On a toy dinosaur's crank shaft, this piece moves the rod that nods the head. One a toy, 60,000 a year.

Heights start at the end face of the clutch hub next to it, toward the toy's left.
- The steel shaft is 2.4 mm square. The left crank's face is at 8.6 mm and the gearbox wall at 8.7 mm.
- The rod is 3 mm thick, at 5.4 to 8.4 mm, with a 9.2 mm eye. It needs a throw of 1.4 mm.
- Seen from the left, the throw points 38 degrees clockwise from the left crank's pin, which lies square to a flat of the shaft.
- Nothing else guides the rod away from the wall.
- A neighbouring gear's hub stands 10.2 mm from the shaft's axis.
- The rod pushes with up to 137 N, at 61 rpm. The clutch's spring presses on the lower face with 15.6 N.

The rod's eye sets the disc at 9 mm across, 1.4 mm off the shaft. On its thin side about 1.4 mm of material remains outside the corners of the square. At 137 N the disc bears 137 / (9 x 3) = 5 MPa, which greased acetal takes at this slow speed. The same load can twist the square with 137 x 1.4 = 192 mN m, so the square hole runs the full length of 8.6 mm.

A flange 11.4 mm across and 1.2 mm thick keeps the rod from wandering inward; the gearbox wall does so on the other side. At its farthest the flange reaches 7.1 mm from the axis, well clear of the gear's hub.

Below it a 5.6 mm hub fills the gap down to the clutch and passes the spring's thrust on to the crank, so no ring or washer is needed. The throw's angle is moulded in against the square. But the shaft takes the piece in four ways, and in three of them the throw is 90 or 180 degrees out. So the flange's lower face, which the fitter sees as the piece goes on, has a dot 1 mm across and 0.3 mm deep, 4.8 mm from the shaft's axis, on the side that goes toward the left crank's pin. The lead-in is at the crank's end.

The model, in build123d:

```python
"""Eccentric. z = 0 is the toy's middle plane and z runs to the toy's left; the brief's heights start at z = 2.3 (SECOND_Z).
x points to the left crank's pin."""

import math
from build123d import *

DRAFT = 0.7
LEAD = 0.4  # length of the square hole's lead-in for the shaft
HIP = (3, 102)
NECK = (-55, 147)


def toward(start, length, degrees):
    """The point at a length and an angle from another."""
    return (start[0] + length * math.cos(math.radians(degrees)), start[1] + length * math.sin(math.radians(degrees)))


def heading(start, end):
    return math.degrees(math.atan2(end[1] - start[1], end[0] - start[0]))


TRUNK_SLOPE = -33


def aside(point):
    """A place in side view, measured from the hip along the trunk's slope and square to it."""
    return toward((0, 0), math.dist(HIP, point), heading(HIP, point) - TRUNK_SLOPE)


CRANK_AT = (-30, 15)
SECOND_Z = 2.3
CASE_INSIDE = 11
SQUARE_HOLE = 2.45
CRANK_END = CASE_INSIDE - 0.1
CRANK_ANGLE = heading((0, 0), CRANK_AT) + 90
ROD_PIN, ROD_Z, ECCENTRIC, ECCENTRIC_D = toward(NECK, 13, 228), (7.7, 10.7), 1.4, 9
ROD_ANGLE = heading(CRANK_AT, aside(ROD_PIN))
MARK_AT, MARK_D, MARK_DEPTH = (4.8, 0), 1, 0.3  # a dot in the flange's lower face, which goes toward the left crank's pin


def post(at, d, z0, z1, draft=DRAFT):
    """A round post, d across at z0 and narrowing by the draft toward z1."""
    base, high = Plane((*at, z0), x_dir=(1, 0, 0), z_dir=(0, 0, z1 - z0)), abs(z1 - z0)
    return Solid.make_cone(d / 2, d / 2 - high * math.tan(math.radians(draft)), high, base) if draft else Solid.make_cylinder(d / 2, high, base)


def cut(*solids):
    add(list(solids), mode=Mode.SUBTRACT)


def bar(sides, across, z0, z1):
    """A square or a hexagon, by its size across the flats."""
    corners = [(*toward((0, 0), across / 2 / math.cos(math.pi / sides), 360 * (k + 0.5) / sides), z0) for k in range(sides)]
    return Solid.extrude(Face(Wire.make_polygon(corners)), (0, 0, z1 - z0))


def square_hole(mouth, end):
    """A hole for the crank shaft's square, and its lead-in."""
    outline = lambda across, z: Wire.make_polygon([(x * across / 2, y * across / 2, z) for x, y in ((1, 1), (-1, 1), (-1, -1), (1, -1))])
    return bar(4, SQUARE_HOLE, mouth, end), Solid.make_loft([outline(SQUARE_HOLE + 0.5, mouth), outline(SQUARE_HOLE, mouth + math.copysign(LEAD, end - mouth))], ruled=True)


centre = toward((0, 0), ECCENTRIC, ROD_ANGLE - CRANK_ANGLE)
with BuildPart() as eccentric:
    add(post(centre, ECCENTRIC_D + 2.4, ROD_Z[0] - 0.1, ROD_Z[0] - 1.3, 0))
    add([post(centre, ECCENTRIC_D, ROD_Z[0] - 0.1, CRANK_END, 0), post((0, 0), 5.6, ROD_Z[0] - 1.3, SECOND_Z)])
    cut(*square_hole(CRANK_END, 0), post(MARK_AT, MARK_D, ROD_Z[0] - 1.3, ROD_Z[0] - 1.3 + MARK_DEPTH))

result = eccentric.part
```
